One side of a greenhouse fogger's base, 450 wide and 160 high, needs a cover that hides the junction box and keeps spray off it. Two horizontal 25 mm bars lie behind it, with centres 12.5 and 147.5 above the base's underside. Each has M4 threaded inserts at 10 and 188 to either side of the middle. The outer four hold the cover alone; the inner four also hold a switch bracket that sits on the cover's outside face. It carries no load beyond being clamped there, must come off for service, and is in plain view. The base's underside rests on two rails, which run on outwards under the cover, 195 to 225 to either side of the middle. 100 a year.

Nothing here asks for stiffness of its own, since two bars back the cover along nearly its full width. A flat sheet of 1 mm 304 is enough, and it resists the pesticide without paint.

I make it 440 × 158, which leaves 5 mm of the base showing at each end, so small errors in the welded frame do not push an edge out past the corner. The corners are rounded to 1.5.

The height needs a margin too. At the full 160 the bottom edge would touch the rails, and a bar welded slightly low would press it onto them, so that the base does not seat or the holes do not line up. The bottom edge therefore stands 2 mm above the base's underside. The lower bar lies behind that gap, so it lets no spray in.

Eight 4.5 mm holes match the inserts and leave M4 screws half a millimetre to settle in a welded frame. The inner four let the bracket's screws pass through, clamping bracket and panel together to the bars. It is laser-cut with the protective film on, so the visible face is not scratched, and there are no folds.

The model, in FreeCAD:

```python
"""Side panel, drawn lying flat: x counts from the base's middle, y up from its underside, and z points outwards."""

import FreeCAD as App
import Part
from FreeCAD import Vector

SIDES = (-1, 1)
CLEAR = {3: 3.4, 4: 4.5, 5: 5.5, 6: 6.6, 8: 9}  # ISO 273 medium
BASE_H = 160
BAR = 25
PANEL_W, PANEL_T, PANEL_SCREW_X = 440, 1, 188
PANEL_GAP = 2  # keeps the bottom edge off the rails
BAR_Z = (BAR / 2, BASE_H - BAR / 2)
STRAP_SCREW_X = 10
PANEL_HOLE_X = [side * x for side in SIDES for x in (PANEL_SCREW_X, STRAP_SCREW_X)]

panel = Part.makeBox(PANEL_W, BASE_H - PANEL_GAP, PANEL_T, Vector(-PANEL_W / 2, PANEL_GAP, 0))
corners = [e for e in panel.Edges if abs(e.BoundBox.ZLength - PANEL_T) < 0.01]
panel = panel.makeFillet(1.5, corners)
holes = [Part.makeCylinder(CLEAR[4] / 2, PANEL_T + 2, Vector(x, z, -1)) for x in PANEL_HOLE_X for z in BAR_Z]
panel = panel.cut(holes)

result = panel
Part.show(result)
```
